A rivet gun's lever pulls its jaw case through this rod, 50,000 a year. Take the axis of the 7.83 mm cross pin as datum: the pin must sit tight in the rod and turns in two lever ears 15.5 mm apart. The case, 15.6 mm outside, has an M12 x 1 thread 10 mm deep and seats its rear face 16.8 mm ahead of the pin. A spring 7.5 mm in diameter bears 11.8 mm ahead. The 5.3 mm stem of a pusher needs guiding and reaches to 9.7 mm ahead, or 6.5 mm when the tool opens. Broken mandrels of up to 2.8 mm arrive through that stem's 3.5 mm bore and must leave at the rear, through a 4.8 mm hole across the pin. A 7.85 mm pivot pin crosses 12.6 mm below the rod's axis at the closest. The pull reaches 8 kN.

Stacked bores and a thread on one axis are a turning job. I use 42CrMo4 bar bought tempered to 30 HRC, so nothing distorts in a later quench.

The rod is 15 mm across, which passes between the ears and clears the pivot pin by about 1.2 mm. The weakest section is the 10.6 mm relief behind the thread, round the 8 mm spring pocket: 38 mm², so 8000/38 = 210 MPa, far below yield.

The pocket is 13 mm deep. Behind it a 5.5 mm bore guides the stem, then a drill-point funnel leads the stub into a 4 mm throat, wider than the stem's bore and narrower than the pin's hole. The tail opens to 5.5 mm, so the stub meets no edge on its way out.

The cross pin's seat is reamed to 7.8 mm, for 0.03 mm of interference. The tail ends 8 mm behind the pin's axis.

The part in FreeCAD (millimetres):

```python
"""Pull rod. The origin is the centre of its front face and z runs rearward; the cross pin's axis lies at z = 24.76."""

from math import cos, radians, sin, tan

import FreeCAD as App
import Part
from FreeCAD import Vector


def slope(angle):
    return tan(radians(angle))


WEB = 23
ARM = 13
SWING = 32
EAR_LEAN = 13.5
NOSE_LENGTH = 34
NOSE_FLOOR = 6
CHAMFER = 0.3
ROD_THROAT = 4
ROD_BORE = 5.5
CASE_LENGTH = 30
ROD_D, ROD_TAIL, POCKET_D, POCKET, THROAT_LENGTH, FUNNEL = 15, 8, 8, 13, 1.5, 118
ROD_THREAD = 12
ROD_NOSE = 8
ROD_RELIEF_D = 10.6
ROD_RELIEF = 1.5
CROSS_SEAT = 7.8
CRANK, CROSS_AT = ARM / cos(radians(EAR_LEAN)), ARM * slope(EAR_LEAN)
STROKE = CROSS_AT + CRANK * sin(radians(SWING - EAR_LEAN))  # from open to locked
NOSE_AT = -WEB - NOSE_LENGTH
CASE_AT = NOSE_AT + NOSE_FLOOR + STROKE
ROD_AT = CASE_AT + CASE_LENGTH - ROD_NOSE
ROD_LENGTH = CROSS_AT + ROD_TAIL - ROD_AT
GUIDE = CROSS_AT - CROSS_SEAT / 2 - THROAT_LENGTH - ROD_AT  # depth of the bore in which the pusher's stem slides
ROD_FRONT = [(ROD_RELIEF_D / 2, 0), (ROD_THREAD / 2, (ROD_THREAD - ROD_RELIEF_D) / 2),
             (ROD_THREAD / 2, ROD_NOSE - ROD_RELIEF), (ROD_RELIEF_D / 2, ROD_NOSE - ROD_RELIEF),
             (ROD_RELIEF_D / 2, ROD_NOSE), (ROD_D / 2 - CHAMFER, ROD_NOSE), (ROD_D / 2, ROD_NOSE + CHAMFER)]


cross, funnel = CROSS_AT - ROD_AT, (ROD_BORE - ROD_THROAT) / 2 / slope(FUNNEL / 2)
cross_hole = [Part.makeCylinder(CROSS_SEAT / 2, ROD_D, Vector(0, 0, cross), Vector(0, side, 0)) for side in (-1, 1)]

profile = [(POCKET_D / 2, 0), *ROD_FRONT, (ROD_D / 2, ROD_LENGTH), (ROD_BORE / 2, ROD_LENGTH),
           (ROD_BORE / 2, cross), (ROD_THROAT / 2, cross), (ROD_THROAT / 2, GUIDE + funnel),
           (ROD_BORE / 2, GUIDE), (ROD_BORE / 2, POCKET), (POCKET_D / 2, POCKET)]
outline = Part.makePolygon([Vector(x, 0, z) for x, z in profile + profile[:1]])
rod = Part.Face(outline).revolve(Vector(0, 0, 0), Vector(0, 0, 1), 360)
rod = rod.cut(cross_hole)

result = rod
Part.show(result)
```
